This is the body of a servo motor that sheds about 185 W at standstill, and more at speed, without a fan; we need 4,000 a year. The datum is its front end.

- At 0: a 140 mm square flange with a 129.95 mm spigot, 7 mm long. Eight M6 screws on a 142 mm circle, 15° either side of each diagonal, reach 13 mm in.
- At 231 mm: a rear shield with the same spigot. Four M6 screws on that circle, at 30°, 150°, 210° and 330°, reach 14 mm in.
- From 73 to 192 mm: the laminated steel stator, 125.20 to 125.31 mm across, entering from the rear. Its 5.5 mm wide tab reaches 63.7 mm from the axis at 285°, seen from the rear.

The stator must not turn under 66 Nm with everything at 115 °C. The customer's M10 bolts, on a 165 mm circle on the diagonals, need room for heads behind the flange.

Everything except the machined seats and threads runs the full length, so I extrude the section in 6063-T6, saw it and bore it. Channels with a 12 mm radius clear the M10 heads and leave 6.8 mm of wall over the stator. Three grooves on either side of each face's middle add about a quarter to the skin.

The stator bore is 125 H7, so the interference is 0.16 to 0.31 mm. At 115 °C aluminium outgrows steel by about 0.13 mm, and the last 0.03 mm still holds several times 66 Nm. The tightest fit puts about 150 MPa into the wall, close to yield, so the bore's tolerance matters.

The front part keeps its raw 123 mm bore, which leaves a 1 mm shoulder at 73 mm to stop the stack. A groove 6 mm wide clears the tab. Both ends have 130 H7 seats, 8 mm deep, so the 7 mm spigots never bottom. The M6 threads are 16 mm deep.

The part in CadQuery (millimetres):

```python
"""Housing."""

from math import cos, radians, sin, tan
import cadquery as cq

FRAME = 140
LEAD_IN = 0.5
TAP_DRILL = {3: 2.5, 4: 3.3, 5: 4.2, 6: 5, 12: 10.2}
PITCH = {3: 0.5, 4: 0.7, 5: 0.8, 6: 1, 12: 1.75}
DRILL_POINT = 140
FLANGE_T = 17
TIE_CIRCLE, TIE_SPREAD, TIE_THREAD = 142, 15, 6
TIE_TAPPED = 16
SPIGOT_D = 130
HOUSING_L = 231
FLAT_W, CHANNEL_R, EDGE_R = 91, 12, 0.5
FLUTES, FLUTE_W, FLUTE_PITCH, FLUTE_FIRST, FLUTE_DEPTH = 3, 3.6, 5.4, 31.2, 3.2
RAW_BORE, SEAT_DEPTH = 123, 8
KEY_W, KEY_REACH, KEY_R, KEY_ANGLE = 6, 64.1, 1.5, 285  # a groove along the bore clocks the stator as it goes in
STACK_AT = 90
STATOR_D = 125


def polar(radius, angle):
    return radius * cos(radians(angle)), radius * sin(radians(angle))


DIAGONALS = (45, 135, 225, 315)
TIE_SPOTS = [polar(TIE_CIRCLE / 2, a + side * TIE_SPREAD) for a in DIAGONALS for side in (-1, 1)]
SHIELD_SPOTS = [(x, y) for x, y in TIE_SPOTS if abs(x) > abs(y)]


def turned(points):
    """A round shape from its (radius, z) section."""
    return cq.Workplane("XZ").polyline(points).close().revolve(360, (0, 0), (0, 1))


def drilled(thread, tapped):
    """Full-diameter depth of the tap drill: the tap runs 1.5 pitches past the thread and keeps clear of the floor."""
    return tapped + 3 * PITCH[thread]


def point(diameter):
    return diameter / 2 / tan(radians(DRILL_POINT / 2))


def tapped_hole(thread, tapped):
    """The room of a blind tapped hole with a countersunk mouth, from z = 0 down."""
    r, core, deep = thread / 2, TAP_DRILL[thread] / 2, drilled(thread, tapped)
    return turned([(0, 0), (r + LEAD_IN, 0), (r, -LEAD_IN), (r, -tapped), (core, -tapped), (core, -deep), (0, -deep - point(2 * core))])


def within(contour):
    """What turning takes off inside a contour, closed by way of the axis."""
    return turned(contour + [(0, contour[-1][1]), (0, contour[0][1])])


HOUSING_FRONT = [(SPIGOT_D / 2 + LEAD_IN, 0), (SPIGOT_D / 2, 2 * LEAD_IN), (SPIGOT_D / 2, SEAT_DEPTH), (RAW_BORE / 2 - 1, SEAT_DEPTH)]
HOUSING_REAR = [(SPIGOT_D / 2 + LEAD_IN, HOUSING_L), (SPIGOT_D / 2, HOUSING_L - 2 * LEAD_IN), (SPIGOT_D / 2, HOUSING_L - SEAT_DEPTH),
                (STATOR_D / 2 + 1, HOUSING_L - SEAT_DEPTH), (STATOR_D / 2, HOUSING_L - SEAT_DEPTH - 2), (STATOR_D / 2, STACK_AT - FLANGE_T),
                (RAW_BORE / 2 - 1, STACK_AT - FLANGE_T)]


def reach(edge):
    """How far out along x or y an upright edge stands."""
    return max(abs(edge.Center().x), abs(edge.Center().y))


def cross_body():
    """The body: a square with a rounded channel in each corner for the mounting bolts."""
    middle = (FRAME + FLAT_W) / 4
    return (
        cq.Workplane("XY").rect(FRAME, FLAT_W).extrude(HOUSING_L)
        .union(cq.Workplane("XY").rect(FLAT_W, FRAME).extrude(HOUSING_L))
        .edges("|Z").filter(lambda e: reach(e) > middle).fillet(EDGE_R)
        .edges("|Z").filter(lambda e: reach(e) < FLAT_W / 2 + 1).fillet(CHANNEL_R)
    )


def extruded_housing():
    """The extruded section."""
    spots = [(FRAME / 2, side * (FLUTE_FIRST + k * FLUTE_PITCH)) for side in (-1, 1) for k in range(FLUTES)]
    flutes = cq.Workplane("XY").pushPoints(spots).rect(2 * FLUTE_DEPTH, FLUTE_W).extrude(HOUSING_L).edges("|Z").fillet(1)
    key = (
        cq.Workplane("XY").center(RAW_BORE / 2, 0).rect(2 * KEY_REACH - RAW_BORE, KEY_W).extrude(HOUSING_L)
        .edges("|Z").fillet(KEY_R)
        .rotate((0, 0, 0), (0, 0, 1), KEY_ANGLE)
    )
    body = cross_body()
    for angle in (0, 90, 180, 270):
        body = body.cut(flutes.rotate((0, 0, 0), (0, 0, 1), angle))
    return body.cut(cq.Workplane("XY").circle(RAW_BORE / 2).extrude(HOUSING_L)).cut(key)


housing = extruded_housing().cut(within(HOUSING_FRONT)).cut(within(HOUSING_REAR))

tie_hole = tapped_hole(TIE_THREAD, TIE_TAPPED)
front_hole = tie_hole.mirror("XY")
for x, y in TIE_SPOTS:
    housing = housing.cut(front_hole.translate((x, y, 0)))
for x, y in SHIELD_SPOTS:
    housing = housing.cut(tie_hole.translate((x, y, HOUSING_L)))

result = housing
```
